We need a frame that holds a flat filter mesh over the dirt well of a pool robot. The owner lifts it out, rinses it and puts it back. The well's wall is 1.4 mm thick, 228 x 236 mm outside with 45 mm corners, and its top edge is the datum. Above it, ten posts of the lid end at 2.25 mm, close over the wall. A sealed box, 121 x 141 mm and central, has its underside at 5.3 mm, with screw heads down to 2.9 mm near its edge. The mesh is 0.3 mm thick, 219 x 227 mm. Water flows upward, and a clogged mesh sees up to 0.05 bar. It must be impossible to shut the lid on a filter laid in upside down.

PP is moulded straight over the mesh, which is bonded into the rim's underside in a band 4.5 mm wide, so there is no glue line to peel. The rim is 2.2 mm thick and lies on the well's wall, just under the posts.

A skirt reaches 9 mm into the well with 0.3 mm of clearance. It centres the frame, and upside down it stands up against the posts, so the lid stays open.

Suction lifts the mesh. The ribs outside the box are about 14 mm high. One of them, with a strip 40 mm wide, takes 0.005 x 40 x 218 = 44 N, which bends it at roughly 17 MPa. Under the box there is no such height. Those ribs end at most 4.8 mm up, 0.5 mm below the box, which catches them if they bow, and they pass between the screw heads. Two upright tabs, 32 mm wide, serve as finger grips.

The model, in CadQuery:

```python
"""Filter frame. z = 0 lies on the wall of the debris well. Deep ribs round the pod carry the suction to the rim; those under it are low."""

import cadquery as cq

DRAFT = 1
WELL_X, WELL_Y, WELL_CORNER, WELL_Z = 114, 118, 45, 57.5
FILTER_RIM, FILTER_SKIRT = 2.2, 9
LID_Z = 62.8


def tapered(x0, x1, y0, y1, z0, z1, corner=0.0, draft=DRAFT):
    """A block of these sizes at z0 that narrows toward z1 by its draft (a negative draft widens it)."""
    outline = cq.Sketch().rect(abs(x1 - x0), abs(y1 - y0))
    if corner:
        outline = outline.vertices().fillet(corner).reset()
    plane = cq.Workplane("XY", origin=((x0 + x1) / 2, (y0 + y1) / 2, z0))
    return plane.placeSketch(outline).extrude(z1 - z0, taper=draft)


def well(less, z0, z1, draft):
    return tapered(-WELL_X + less, WELL_X - less, -WELL_Y + less, WELL_Y - less, z0, z1, corner=WELL_CORNER - less, draft=draft)


MESH, MESH_IN = 0.3, 4.5  # polyester with 0.2 openings, drawn as a plain sheet


def make_filter_mesh():
    return well(MESH_IN, 0, MESH, 0)


long, wide, under_pod = WELL_X - 5, WELL_Y - 6, LID_Z - 0.5 - WELL_Z
part = well(-2, 0, FILTER_RIM, 2).cut(well(9, -1, 3, -2))
part = part.union(well(1.7, 0.5, -FILTER_SKIRT, 1).cut(well(3.7, 1, -FILTER_SKIRT - 1, -1)))
for side in (1, -1):
    for x, high in ((72, 14), (24, under_pod)):
        part = part.union(tapered(side * x - 1.2, side * x + 1.2, -wide, wide, MESH, high))
    for y, high in ((80, 13.5), (26, FILTER_RIM + 0.2)):
        part = part.union(tapered(-long, long, side * y - 1.2, side * y + 1.2, MESH, high))
    part = part.union(tapered(side * (WELL_X - 6), side * (WELL_X - 4), -16, 16, 1, 16, draft=0.8))  # finger grip

result = part.cut(make_filter_mesh())
```
